- Job: a decorative ear on each side of a toy robot's round head, in the brand's blue. It should have some relief and point toward the back.
- Datum: the ear's centre on the head's flat side, which is about 20 mm across.
- The flat's own middle is 1.2 mm higher. Round the flat the head is a ball of 22.7 mm radius: its surface lies 0.5 mm further in at 11 mm behind the datum, and 5.3 mm at 17 mm.
- The head is two shells that meet on a vertical plane through this centre. Their 2 mm wall has an opening there, 8 mm high and 4 mm from front to back, half in each shell. The ear can be laid in before the second shell closes.
- Behind the wall, at least 4 mm of depth is free.
- One design must fit both sides.
- Load: a child may pull it straight outward with 90 N for ten seconds.
- Indoor use. 200,000 a year.

Since the head closes round the opening, the ear can hold itself without glue or screw. I give it a T-shaped key: a neck of 7.9 x 3.9 mm through the wall, and a bar 10.9 mm long and 1.2 mm thick behind it. The long opening also stops it turning.

It is injection moulded in blue ABS. The bar is an undercut, so a forked side core forms the neck. A 5.5 x 1.7 mm pocket up the key keeps its walls near 1.1 mm.

Each end of the bar reaches 1.5 mm past the neck. At 90 N it carries 45 N at about 0.75 mm, which is 36 MPa in bending. That is close to what ABS stands, so this pull must be tested.

That sum is for a pull at the middle, so a child must not get hold of the point. One that reached 17 mm back would stand free of the head and fail: 90 N at 14 mm from the centre would bend its root, about 8.7 x 1.4 mm, over 4 mm, which is 127 MPa or nearly three times what ABS stands. So the point ends 11 mm from the centre, where the 0.5 mm behind it gives no hold. The rest of its shape is raised on the disc.

The disc is 20 mm across with a 1.9 mm rim round a 1.2 mm floor. Seven low ribs and a blunt point give the relief. The point begins 4 mm behind the centre, stands 0.3 mm higher than the rim and ends 1 mm past it. The ear is symmetrical about its key, so one mould serves both sides.

The part in CadQuery (millimetres):

```python
"""Ear. A ribbed disc with a blunt point toward the back; z points outward."""

import math
import cadquery as cq

DRAFT = 1  # degrees, on the pocket in the key
HEAD_WALL = 2
EAR_D = 20
EAR_T = 1.9
EAR_TIP = 11  # further back, the point would stand free of the head and give a child a hold
EAR_KEY = (4, 8)


def tan(degrees):
    return math.tan(math.radians(degrees))


r = EAR_D / 2


def point_sketch(inset):
    """The rounded outline of the point, with each side moved inward."""
    front, back = r - 6, EAR_TIP
    slope = (5.6 - 1.2) / (back - front)
    side = inset * math.hypot(1, slope)
    u0 = 5.6 - slope * inset - side
    u1 = 1.2 + slope * inset - side
    v0, v1 = front + inset, back - inset
    return cq.Sketch().polygon([(-u0, v0), (u0, v0), (u1, v1), (-u1, v1), (-u0, v0)]).vertices().fillet(0.8)


disc = (
    cq.Workplane("XZ")
    .polyline([(0, 0), (r, 0), (r - 0.2, 1.1), (r - 1.2, EAR_T), (r - 2.2, EAR_T), (r - 2.7, EAR_T - 0.7), (0, EAR_T - 0.7)])
    .close()
    .revolve(360, (0, 0, 0), (0, 1, 0))
)

# the point, raised on the disc
height = EAR_T + 0.3
tip = (
    cq.Workplane("XY")
    .placeSketch(point_sketch(0), point_sketch(height * tan(10)).moved(cq.Location(cq.Vector(0, 0, height))))
    .loft(ruled=True)
)

floor = cq.Workplane("XY", origin=(0, 0, EAR_T - 0.7))
ribs = (
    floor.rarray(1.8, 1, 7, 1)
    .rect(0.9, EAR_D)
    .extrude(0.35)
    .intersect(cq.Workplane("XY", origin=(0, 0, EAR_T - 0.7)).circle(r - 3.4).extrude(0.35))
)

deep, long, wall = EAR_KEY[0] / 2 - 0.05, EAR_KEY[1] / 2 - 0.05, -HEAD_WALL - 0.05  # its T-shaped key lies in the head's seam
key = (
    cq.Workplane("XZ")
    .polyline([
        (-long, 0), (long, 0), (long, wall), (long + 1.5, wall), (long + 1.5, wall - 1.2),
        (-long - 1.5, wall - 1.2), (-long - 1.5, wall), (-long, wall),
    ])
    .close()
    .extrude(deep, both=True)
)

depth = 2 - wall
widening = 2 * depth * tan(DRAFT)
pocket_x, pocket_y = 2 * (long - 1.2), 2 * (deep - 1.1)
pocket = (
    cq.Workplane("XY")
    .rect(pocket_x, pocket_y)
    .workplane(offset=-depth)
    .rect(pocket_x + widening, pocket_y + widening)
    .loft(ruled=True)
)

result = disc.union(tip).union(ribs).union(key).cut(pocket)
```
